Rear half of a robot's left forearm and hand, split on the plane through the elbow axis. Axis along x (outward), z up, y rearward, in mm from the middle of the elbow.

It shares these with the front half:
- The elbow servo, 23 x 12 x 23: x -12.1 to 10.9, y ±6, z 6 to -17. It turns the forearm with up to 0.44 N m. Its lugs, at x 3.4 to 4.9 and y ±5, reach to z 10.5 and -21.5. On the axis, a horn 9.9 across its corners (outer side) and an idler 8 in diameter (inner side) pass out through the forearm's sides to the upper arm's cheeks.
- A palm light: a window with a flange and a board behind it, 22 x 12 and 2.5 thick together. It faces inward and 38° down, with the flange's back 8.5 from the point (1, 0, -27). The window is an oval, 30 along y and 15 across. Flange and board lie crosswise to it, with their 12 along y.

The front half brings two hooks at x ±12.6, z 9.3, a third at x 11, z -35, and a locating peg at x 11, z -30.

The upper arm's cheeks pass at x ±14.5, and its slot has a radius of 18.1. Lifted by its hands, the robot pulls with 12 N on each. Slides are possible in the mould, lifters are not. Yearly need: 10,000.

Two halves have to clamp a servo and a lamp without screws, so most of the work is inside. The skin is ABS, injection moulded, 1.6 mm thick.

At the elbow it is a round tongue, 17.5 mm in radius and 28 mm wide, which clears the slot by 0.6 mm and the cheeks by 0.5 mm. Thin crossed ribs form the servo's cradle, with 0.03 mm at the case's ends, so the joint has little lost motion. Two slotted ribs take the ends of window flange and lamp board together.

The hooks at the tongue catch in open windows that slides can form. The third, near the fingers, should not show. It catches in an inner wall, and the slide for that opening comes in through the oval of the light. A brace ties this wall to the back of the hand, and the post beside it takes the locating peg.

CAD program (CadQuery, mm):

```python
"""Left rear forearm."""

import math
import cadquery as cq

ARM_WALL = 1.6
DRAFT = 0.75
ROOT_R = ARM_WALL / 2  # inside corners between thin walls
SNAP_PLAY = 0.2  # the play behind a square barb
HAND = ((-49, 0.5, 6.5, -3.5, 3.5, 2, 2), (-47.5, -4.5, 12, -10, 10, 2, 2), (-42, -11.5, 17.5, -17, 17, 2.1, 2.1), (-32, -17.4, 21, -21.5, 21.5, 2.3, 2.3),
        (-20, -20, 22, -22.5, 22.5, 2.5, 2.5), (3, -21.3, 21.7, -20.3, 20.3, 2.7, 2.7))
SMALL = ((-6, 17), 12, 23)  # length from and to, width, height
JAW = 14.5
SERVO_INSET = 3.6  # top face from the cheek
HUB_HOLE = 11.4
BAND = 14
TONGUE_R, ELBOW_GAP = 17.5, 0.6
PALM = cq.Plane((1, 0, -27), (0, 1, 0), (-math.cos(math.radians(38)), 0, -math.sin(math.radians(38))))
WINDOW_L, WINDOW_W, WINDOW_BACK = 30, 15, 8.5
SPOT_BOARD = (22, 12, 1)


def tan(degrees):
    return math.tan(math.radians(degrees))


def rib(xs, ys, zs, way="+z", draft=DRAFT):
    """A block that has these sizes at its tip, which points along way, and grows toward its root."""
    spans, k, sign = [sorted(v) for v in (xs, ys, zs)], "xyz".index(way[1]), int(way[0] + "1")
    length, root = spans[k][1] - spans[k][0], [sum(s) / 2 for s in spans]
    root[k], grow = spans[k][sign < 0], length * tan(draft)
    u, v = (spans[i % 3][1] - spans[i % 3][0] + 2 * grow for i in (k + 1, k + 2))
    x_dir = tuple(1.0 if i == (k + 1) % 3 else 0.0 for i in range(3))
    normal = tuple(float(sign) if i == k else 0.0 for i in range(3))
    return cq.Workplane(cq.Plane(tuple(root), x_dir, normal)).rect(u, v).extrude(length, taper=draft)


def block(xs, ys, zs):
    return rib(xs, ys, zs, draft=0)


def span(middle, size):
    return middle - size / 2, middle + size / 2


def place(plane, body):
    """The body, moved from the origin onto the plane."""
    return cq.Workplane(obj=body.val().moved(cq.Location(plane)))


def peg(root, tip, d, draft=DRAFT):
    """A round boss or cored hole of diameter d at its tip, growing toward its root."""
    start = cq.Vector(*root)
    way = cq.Vector(*tip) - start
    if draft:
        return cq.Workplane(obj=cq.Solid.makeCone(d / 2 + way.Length * tan(draft), d / 2, way.Length, start, way))
    return cq.Workplane(obj=cq.Solid.makeCylinder(d / 2, way.Length, start, way))


def pin(a, b, d):
    return peg(a, b, d, 0)


def outline(z, x0, x1, y1, behind, lean):
    """The rear half of a rounded outline at height z, widest at y = 0, leaning in from there for draft. It runs a little past y = 0."""
    x, half, steps = (x0 + x1) / 2, (x1 - x0) / 2, 14
    inward = min(lean * abs(y1), 0.6 * half)
    turns = [k * math.pi / 400 for k in range(401)]
    rise = [math.sin(t) ** (2 / behind) if 0 < k < 400 else 0 for k, t in enumerate(turns)]
    fine = [cq.Vector(x + (half - inward * r) * math.copysign(abs(math.cos(t)) ** (2 / behind), math.cos(t)), y1 * r, z) for t, r in zip(turns, rise)]
    run = [0]
    for a, b in zip(fine, fine[1:]):
        run.append(run[-1] + (b - a).Length)
    points = [fine[0]]
    for k in range(1, steps):
        s = run[-1] * k / steps
        i = max(j for j, r in enumerate(run) if r <= s)
        points.append(fine[i] + (fine[i + 1] - fine[i]) * ((s - run[i]) / (run[i + 1] - run[i])))
    points.append(fine[-1])
    ways = [cq.Vector(-inward, way * y1, 0).normalized() * (run[-1] / steps) for way in (1, -1)]
    points = [points[0] - ways[0], *points, points[-1] + ways[1]]
    curve = cq.Edge.makeSpline(points, tangents=ways, parameters=list(range(len(points))), scale=False)
    return cq.Wire.assembleEdges([curve, cq.Edge.makeLine(points[-1], points[0])])


def even(rows, count):
    """Rows at even steps, on curves that pass through the given ones and never overshoot them."""
    steps = [math.hypot(b[0] - a[0], max(abs(v - u) for u, v in zip(a[1:5], b[1:5]))) for a, b in zip(rows, rows[1:])]
    rates = [[(v - u) / h for u, v in zip(a, b)] for a, b, h in zip(rows, rows[1:], steps)]
    slopes = [rates[0], *([2 * p * q / (p + q) if p * q > 0 else 0 for p, q in zip(a, b)] for a, b in zip(rates, rates[1:])), rates[-1]]
    out = []
    for i in range(count):
        s, k = i * sum(steps) / (count - 1), 0
        while k < len(steps) - 1 and s > steps[k]:
            s, k = s - steps[k], k + 1
        t, h = s / steps[k], steps[k]
        out.append([(1 + 2 * t) * (1 - t) ** 2 * a + t * (1 - t) ** 2 * h * p + t * t * (3 - 2 * t) * b + t * t * (t - 1) * h * q
                    for a, b, p, q in zip(rows[k], rows[k + 1], slopes[k], slopes[k + 1])])
    return out


def skin(rows, wall=0, draft=1.5, count=11):
    """A smooth solid along z through the rows; with wall, the room that far inside it."""
    rows, wires, outward = even(rows, count), [], (-1, 1, -1, 1)
    for k, (z, *sides, _, behind) in enumerate(rows):
        a, b = rows[max(k - 1, 0)], rows[min(k + 1, count - 1)]
        slopes = [(b[i] - a[i]) / (b[0] - a[0]) * way for i, way in enumerate(outward, 1)]
        shift = wall * math.sin(math.atan(sum(slopes) / 4))
        x0, x1, _, y1 = [v - way * (wall * math.hypot(1, s) - shift * s) for v, s, way in zip(sides, slopes, outward)]
        lean = tan(draft) * min(math.hypot(1, max(map(abs, slopes[:2]))), 4)
        wires.append(outline(z + shift, x0, x1, y1, behind, lean))
    return cq.Workplane(obj=cq.Solid.makeLoft(wires))


def latch_window(at, reach, width, lean=0, out=4):
    """The window that takes the barb; the shop's moulds have no lifters for blind catches"""
    return place(at, block((-0.7 - lean, out), span(0, width + 0.6), (reach - SNAP_PLAY, reach + 2.3)))


SERVO_TOP = JAW - SERVO_INSET


def forearm_form(wall=0):
    """The outside of the rear half, or the room in it."""
    slope = math.radians(4)
    below = cq.Plane((0, 0, -(wall + 0.3) / math.cos(slope)), (1, 0, 0), (0, -math.sin(slope), -math.cos(slope)))
    hand = skin(HAND, wall).intersect(cq.Workplane(below).rect(200, 200).extrude(100))
    tongue = pin((-BAND - 1, 0, 0), (BAND + 1, 0, 0), 2 * (TONGUE_R - wall))
    if wall:
        tongue = tongue.intersect(rib(span(0, 2 * (BAND - wall * 0.875) - 0.5), (-2, 20), (-20, 20), "+y"))
        tongue = tongue.edges("not %LINE").fillet(ROOT_R)
    return hand.union(tongue)


def cheek_rooms(out=12):
    """Where the upper arm's cheeks turn, and the holes for horn and idler."""
    return [peg((s * (BAND + out), 0, 0), (s * BAND, 0, 0), 2 * (TONGUE_R + ELBOW_GAP), 1.5)
            .union(pin((s * (BAND + 1), 0, 0), (s * (BAND - 2.5), 0, 0), HUB_HOLE)) for s in (1, -1)]


def window_form(more=0, z0=WINDOW_BACK, z1=26):
    """The oval of the hand light, narrowing outward."""
    grow0, grow1 = (more + (18 - z) * tan(2) for z in (z0, z1))
    return (
        cq.Workplane(PALM)
        .workplane(offset=z0)
        .ellipse(WINDOW_L / 2 + grow0, WINDOW_W / 2 + grow0)
        .workplane(offset=z1 - z0)
        .ellipse(WINDOW_L / 2 + grow1, WINDOW_W / 2 + grow1)
        .loft(ruled=True)
    )


HAND_LATCHES = [(cq.Plane((s * (BAND - 1.45), 0, 9.3), (s, 0, 0), (0, 1, 0)), 5.5, 4.5, 0.05) for s in (1, -1)]
HAND_PEG = (11, -30)
HAND_HOOK = (cq.Plane((HAND_PEG[0], 0, -35.3), (-1, 0, 0), (0, 1, 0)), 4.5, 4.5)  # holds the halves shut at the fingers: its place, reach and width


def forearm_half():
    (z0, z1), width, height = SMALL
    far, (x, z) = 25, HAND_PEG
    catch, reach, hook_w = HAND_HOOK
    half = forearm_form().intersect(block((-50, 50), (0, 50), (-80, 50)))
    room = forearm_form(ARM_WALL)

    # the elbow servo's cradle
    cradle = (
        rib(span(0.5, 0.9), (far, 2), (-21, 9), "-y", 0.55)
        .union(rib((-2.5, 12.6), (far, 2), span(-14.6, 0.9), "-y", 0.55))
        .cut(rib((SERVO_TOP - height - 0.03, SERVO_TOP + 0.03), (0, width / 2), (-z1 - 0.03, -z0 + 0.03), "+y"))
    )
    room = room.cut(cradle)

    for s in (1, -1):  # slots for the light's window and board
        holder = rib((far, 0.5), span(s * 11, 2.2), (WINDOW_BACK - 2.6, WINDOW_BACK + 3.2), "-x")
        slot = rib((0, SPOT_BOARD[1] / 2 + 0.15), span(0, SPOT_BOARD[0] + 0.3), (WINDOW_BACK - SPOT_BOARD[2] - 0.2, WINDOW_BACK + 1.53), "+x")
        room = room.cut(place(PALM, holder.cut(slot)))
    room = room.cut(peg((x, far, z), (x, 0, z), 4.4))

    # The wall that the hook catches in stands between the post and a brace to the back of the hand
    faces, end = (0.1, 1.3), -hook_w / 2 - 2
    wall = rib(faces, (end, z - catch.origin.z), (far, 0), "-z", 0.55)
    brace = rib((-12, faces[1]), (end, end + 0.9), (far, 0), "-z", 0.55)
    room = room.cut(place(catch, wall.union(brace)))

    half = half.cut(room)
    for tool in [*cheek_rooms(), window_form(0.12)]:
        half = half.cut(tool)
    for snap in HAND_LATCHES:
        half = half.cut(latch_window(*snap))
    half = half.cut(latch_window(catch, reach + SNAP_PLAY, hook_w))
    return half.cut(peg((x, 0, z), (x, 11, z), 2.2, 0.52))


result = forearm_half()
```
